- Covers a 4.5 mm cable where it crosses the lift axis of a powered arm support, close to the wearer's shoulder.
- Datum: the lift axis. The link behind is a disc of 64 mm.
- Two M3 threads in the link lie at 26 mm radius, 80° apart. Spacers on them, 6 mm across, hold the cover 5 mm off the link.
- The cable enters between the two spacers. As the arm lifts, it leaves anywhere in a 170° arc, which starts 51° past one spacer and ends 59° before the other.
- Load: a 50 N push at the edge farthest from the screws. Clothing rubs on it.
- The same part should serve left and right arms.
- Environment: sweat and dust. 400 a year.

A flat disc does this job. It has no hand: turned about the axis, it suits the other arm.

It is laser-cut from 3 mm 6061 sheet, tumbled so that no edge catches clothing, and anodised black against sweat. A diameter of 62 mm covers the crossing and stays 1 mm inside the link's edge. The two 3.4 mm holes keep 3.3 mm of metal to the rim.

All support is on one side, because a third screw in the open arc would stand in the cable's way. The far edge therefore overhangs the screws by 51 mm. A 50 N push there gives 2.55 N m. The disc is held only at the two spacers, so the stress gathers there. If a strip 12 mm wide, twice the spacer's width, works at each, that is about 71 MPa, under the alloy's yield of about 275 MPa.

Stiffness sets the thickness, not strength. The cable has only 0.5 mm of play under the cover. Under the same push the far edge of a 2 mm disc bends at least 0.85 mm toward the link, and squeezes the cable. At 3 mm this bending is about 0.25 mm. The give at the spacers comes on top: about 0.1 mm if only the 12 mm strips work over the first 6 mm, and about 0.08 mm from the tilt of the aluminium spacers. That makes about 0.43 mm, so the cable stays free. M3 x 12 screws reach 4 mm into the link through this sheet and the spacers.

The part in CadQuery (millimetres):

```python
"""Hub cap."""

import math
import cadquery as cq

HUB_CAP_D = 62
HUB_CAP_T = 3  # at 2 a push on the far edge bends it onto the cable
HUB_SCREW_R = 26
HUB_SCREW_SPREAD = 80
CLEAR = {2: 2.4, 2.5: 2.9, 3: 3.4, 4: 4.5, 5: 5.5}


def polar(r, angle):
    return r * math.cos(math.radians(angle)), r * math.sin(math.radians(angle))


HUB_SCREWS = [polar(HUB_SCREW_R, 180 + k * HUB_SCREW_SPREAD) for k in (1, 0)]

result = (
    cq.Workplane("XY")
    .circle(HUB_CAP_D / 2)
    .pushPoints(HUB_SCREWS)
    .circle(CLEAR[3] / 2)
    .extrude(HUB_CAP_T)
)
```
